- Keeps hosed water out of the joint between a motor's connector box and the pad it stands on; up to 100 °C.
- Datum: centre of the pad's channel, under the middle of the box; x across the motor, y along the shaft.
- Pad: a channel 43.6 wide in y and 1 deep, running right across in x. Beside it the box bears metal to metal.
- Box: base 98 wide in x; its hollow reaches x = ±45.5 and from y = -18 to 15.5.
- Inside the joint a socket flange reaches x = -39.
- M4 screws at (±43.5, ±30).
- Needed: 3,000 a year.

The channel already fixes the depth at 1 mm, so the gasket only has to be thicker and soft. I take silicone sponge, 1.5 thick; it is squeezed by a third while the box still seats on metal, and the four screws lose no preload to it.

It is a plain frame, 98 by 43, with 0.3 of play to each side of the channel, which keeps it straight while the box goes on. The opening is 78.6 by 36. That leaves 3.5 along the long sides, and clears the socket flange by 0.3. The short sides are 9.7 wide. They reach out past the box's hollow to solid metal, and in to that flange, which stops the frame from sliding one way along the open channel. Nothing stops it the other way, and a slip of 3.5 would take its end off the solid metal beyond x = 45.5 and let water in. So the frame is laid against the flange, and its ends must lie flush with the box, within 0.5, before the screws are tightened.

The screws stand outside the channel, so the frame needs no holes. A steel-rule die cuts it from sheet.

CAD program (FreeCAD, mm):

```python
"""Base gasket. The pad's channel locates it in y; the socket's flange stops it one way in x"""

import FreeCAD as App
import Part
from FreeCAD import Vector

GASKET_T = 1.5
CHANNEL_L = 43.6
COUPLER_EAR = 13.5
COUPLER_EAR_R = 3.5
BOX_W = 98
BOX_BODY_L = 42
BOX_WALL = 3
GASKET_PLAY = 0.6
SOCKET_X = 22


def rounded_plate(width, length, radius):
    plate = Part.makeBox(width, length, GASKET_T, Vector(-width / 2, -length / 2, 0))
    corners = [e for e in plate.Edges if e.BoundBox.ZLength > GASKET_T / 2]
    return plate.makeFillet(radius, corners)


gasket = rounded_plate(BOX_W, CHANNEL_L - GASKET_PLAY, 2)
opening = rounded_plate(2 * (SOCKET_X + COUPLER_EAR + COUPLER_EAR_R) + GASKET_PLAY, BOX_BODY_L - 2 * BOX_WALL, 4)

result = gasket.cut(opening)
Part.show(result)
```
